A vertical ram slides in a housing on a gantry carriage. This wall closes the housing's right side and carries the ram's drive.

Datum: ram axis (y, rearward), carriage top (z).

- Front plate at y = -90.5: M8 screws at z = 22, 210, 398; 8 mm dowels at 116, 304.
- Rear plate, 20 thick, rear face y = 84.5, height 416: M8 threads in its edge at z = 30, 180, 325; dowels at 110, 235.
- Carriage: M8 screws from below at y = -57, -17, 23.
- Drive, outside, centred on y = 12.5, z = 275: a 70 mm nose enters 20 mm and shifts ±2 mm in y. M8 clamps at y = -40.5 and 54.5, z = 275 ± 72; M6 adjuster screws at y = -75, z = 275 ± 12.
- Inside: M6 oil-line clip at (-15, 182). Oiler screw, M6 from outside, at (21.3, 224.8).
- Thrust: 3.54 kN vertically, 73.5 mm inside the outer face.
- 120 a year.

The wall must hold the drive square to the ram and take threads in its edges. It is S235, 20 mm thick, which leaves 6 mm beside an M8 thread in the edge. The blank is laser-cut and milled all over, to 175 x 416 mm.

The drive's opening is 76 mm: a 70 mm nose that shifts 2 mm each way needs 74 mm, and 1 mm a side stays free.

Thrust tips the drive with 3,540 x 73.5 = 260 N m. Over clamps 144 mm apart, that is 0.9 kN in each of two screws, light work for M8 threads through the full thickness.

The front and bottom edges have blind M8 threads 17 mm deep. The screws to the rear plate are counterbored from outside, and the dowel holes are reamed. A slot of 130 x 90 mm below the drive takes off 1.6 kg and leaves at least 40 mm to each edge.

The model, in build123d:

```python
"""Right wall."""

from math import cos, radians, sin
from typing import NamedTuple
from build123d import *

UP = (0, 0, 1)
DOWN = (0, 0, -1)
RIGHT = (1, 0, 0)
AFT = (0, 1, 0)
BOTH = (-1, 1)
PITCH = {3: 0.5, 4: 0.7, 6: 1, 8: 1.25, 10: 1.5, 12: 1, 16: 2}  # M12 is a fine thread
CLEARANCE = {3: 3.4, 4: 4.5, 6: 6.6, 8: 9, 10: 11}
COUNTERBORE = {3: (6, 3), 6: (11, 7), 8: (15, 9), 10: (18, 11)}  # diameter, depth
SUNK_HEAD = {4: (9, 2.5), 8: (18, 5)}  # ISO 10642: diameter, key
LEAD_IN = 0.5
BLOCK_H = 45
PAD_T = 5.5
PLATE_T = 20
HOUSING_H = 416
SIDE_W = 175
FRONT_SCREW_Z, FRONT_DOWEL_Z = (22, 210, 398), (116, 304)
FOOT_SCREW_Y = (-57, -17, 23)
REAR_SCREW_Z, REAR_DOWEL_Z = (30, 180, 325), (110, 235)
RIGHT_WINDOW = (-5, 105, 130, 90)
RAM_D = 80
Z_RACK_BACK = -35
WALL_CLIP = (-15, 182)
OILER_ANGLE = 190
HELIX = 19.528
MESH_SLIDE = 2
DRAW_W = 15
DRAW_GAP = 6
DRAW_FOOT_X = 12
Z_DRIVE_Z = 275


class Drive(NamedTuple):
    module: float  # helical rack and pinion
    teeth: int
    face: float
    rack: float  # side of the rack's square section
    rack_length: float
    rack_hole: tuple  # screw, dowel, distance from the back
    rack_screws: tuple  # first, pitch, count
    felt: int  # teeth of the oiling pinion
    plate: tuple  # length, rear edge, front edge
    clamps: tuple  # x, and the two y of the clamping screws
    reducer: float  # diameter
    stack: tuple  # lengths of output housing, ring gear, neck and motor adapter
    nose: tuple  # pilot diameter, length
    bolt: int  # into the reducer, and through the motor's flange
    gear: float  # module of the planetary stage
    frame: float  # motor flange
    motor_pcd: float
    motor_pilot: float
    body: tuple  # width, length with the flange
    cap: tuple  # diameter, length
    shaft: tuple  # diameter, length
    bearing: tuple
    iron: tuple  # the stator's stack: start, length, outside, bore
    brake: float  # length
    plugs: tuple  # power and encoder: y, z, height of the socket, way that the cable leaves
    torque: tuple  # N m, rated and peak

    @property
    def radius(self):
        return pitch_radius(self.module, self.teeth)

    @property
    def pitch_line(self):
        return self.rack - self.module

    @property
    def height(self):
        return sum(self.stack)


Z = Drive(2, 24, 25, 24, 1375, (6, 6, 8), (62.5, 125, 11), 24, (180, -71, 74), (72, -42, 53), 94, (25, 30, 32, 32), (70, 35), 6, 0.6,
          90, 100, 80, (84, 130), (104, 30), (16, 35), (17, 40, 12), (25, 54, 76, 47), 26, ((0, 115, 8, AFT), (-14, 146, 8, AFT)), (3.18, 9.5))


def pitch_radius(module, teeth):
    return module * teeth / (2 * cos(radians(HELIX)))


def facing(at, z, x=None):
    return Plane(at, x_dir=x, z_dir=z).location


SIDE_FRONT = -(RAM_D / 2 + PAD_T + BLOCK_H)  # from the ram's axis
SIDE_REAR = SIDE_FRONT + SIDE_W
Z_DRIVE_Y = Z_RACK_BACK + Z.pitch_line + Z.radius  # from the ram's axis


def oiler_at(d):
    span = d.radius + pitch_radius(d.module, d.felt)
    return span * cos(radians(OILER_ANGLE)), span * sin(radians(OILER_ANGLE))


class Holes(NamedTuple):
    kind: str  # tapped, clear, counterbored, countersunk, reamed or drilled
    d: float  # the screw's, the pin's or the hole's
    way: tuple
    at: list  # their mouths
    depth: float
    blind: bool = False
    bore: tuple = None  # a counterbore other than the usual one

    @property
    def counterbore(self):
        return self.bore or COUNTERBORE[self.d]

    @property
    def core(self):
        return round(self.d - (PITCH[self.d] if self.kind == "tapped" else 0.2) + 0.01, 1)

    @property
    def mouths(self):
        return [facing(at, -Vector(self.way)) for at in self.at]


def drill(table):
    for h in table.values():
        with Locations(*h.mouths):
            if h.kind == "counterbored":
                CounterBoreHole(CLEARANCE[h.d] / 2, h.counterbore[0] / 2, h.counterbore[1], h.depth)
            elif h.kind == "countersunk":
                CounterSinkHole(CLEARANCE[h.d] / 2, SUNK_HEAD[h.d][0] / 2, h.depth, 90)
            elif h.kind == "reamed" and h.blind:
                CounterSinkHole(h.d / 2, h.d / 2 + LEAD_IN, h.depth, 90)
                Hole(h.core / 2, h.depth + 0.5)
            else:
                Hole((CLEARANCE[h.d] if h.kind == "clear" else h.d) / 2, h.depth)
            if h.kind == "tapped" and h.blind:
                Hole(h.core / 2, h.depth + 3 * PITCH[h.d])


def clamp_spots(d):
    return [(s * d.clamps[0], y) for s in BOTH for y in d.clamps[1:]]


def draw_spots(d):
    return [(s * DRAW_FOOT_X, d.plate[2] + DRAW_GAP + DRAW_W / 2) for s in BOTH]


def side_holes(outer, inward):
    """What both side walls have; x runs to the rear from the ram's axis, and y up."""
    middle = PLATE_T / 2
    return {"rear": Holes("counterbored", 8, inward, [(SIDE_REAR - middle, z, outer) for z in REAR_SCREW_Z], PLATE_T),
            "rear dowels": Holes("reamed", 8, inward, [(SIDE_REAR - middle, z, outer) for z in REAR_DOWEL_Z], PLATE_T),
            "front": Holes("tapped", 8, RIGHT, [(SIDE_FRONT, z, middle) for z in FRONT_SCREW_Z], 17, True),
            "front dowels": Holes("reamed", 8, RIGHT, [(SIDE_FRONT, z, middle) for z in FRONT_DOWEL_Z], 15, True),
            "foot": Holes("tapped", 8, AFT, [(y, 0, middle) for y in FOOT_SCREW_Y], 17, True)}


RIGHT_HOLES = {**side_holes(PLATE_T, DOWN),
               "clamps": Holes("tapped", 8, DOWN, [(Z_DRIVE_Y - y, Z_DRIVE_Z + x, PLATE_T) for x, y in clamp_spots(Z)], PLATE_T),
               "draw block": Holes("tapped", 6, DOWN, [(Z_DRIVE_Y - y, Z_DRIVE_Z + x, PLATE_T) for x, y in draw_spots(Z)], PLATE_T),
               "clip": Holes("tapped", 6, UP, [(*WALL_CLIP, 0)], 13, True),
               "oiler": Holes("counterbored", 6, DOWN, [(Z_DRIVE_Y - oiler_at(Z)[1], Z_DRIVE_Z + oiler_at(Z)[0], PLATE_T)], PLATE_T)}


def rounded(corners, radius):
    with BuildSketch() as outline:
        Polygon(*corners, align=None)
        if radius:
            fillet(outline.vertices(), radius)
    return outline.sketch


def span(x0, x1, y0, y1, radius=0):
    return rounded([(x0, y0), (x1, y0), (x1, y1), (x0, y1)], radius)


def nose_room(d):
    return d.nose[0] + 2 * MESH_SLIDE + 2


def windowed(plate, *windows):
    with BuildSketch() as outline:
        add(plate)
        for x, y, length, width in windows:
            with Locations((x, y)):
                SlotOverall(length, width, rotation=90, mode=Mode.SUBTRACT)
    return outline.sketch


def right_outline():
    with BuildSketch() as outline:
        add(span(SIDE_FRONT, SIDE_REAR, 0, HOUSING_H))
        with Locations((Z_DRIVE_Y, Z_DRIVE_Z)):
            Circle(nose_room(Z) / 2, mode=Mode.SUBTRACT)
    return windowed(outline.sketch, RIGHT_WINDOW)


outline = right_outline()
thickness = PLATE_T
holes = RIGHT_HOLES
base = 0

with BuildPart() as piece:
    extrude(Plane.XY.offset(base) * outline, amount=thickness, dir=UP)
    drill(holes)

result = piece.part
```
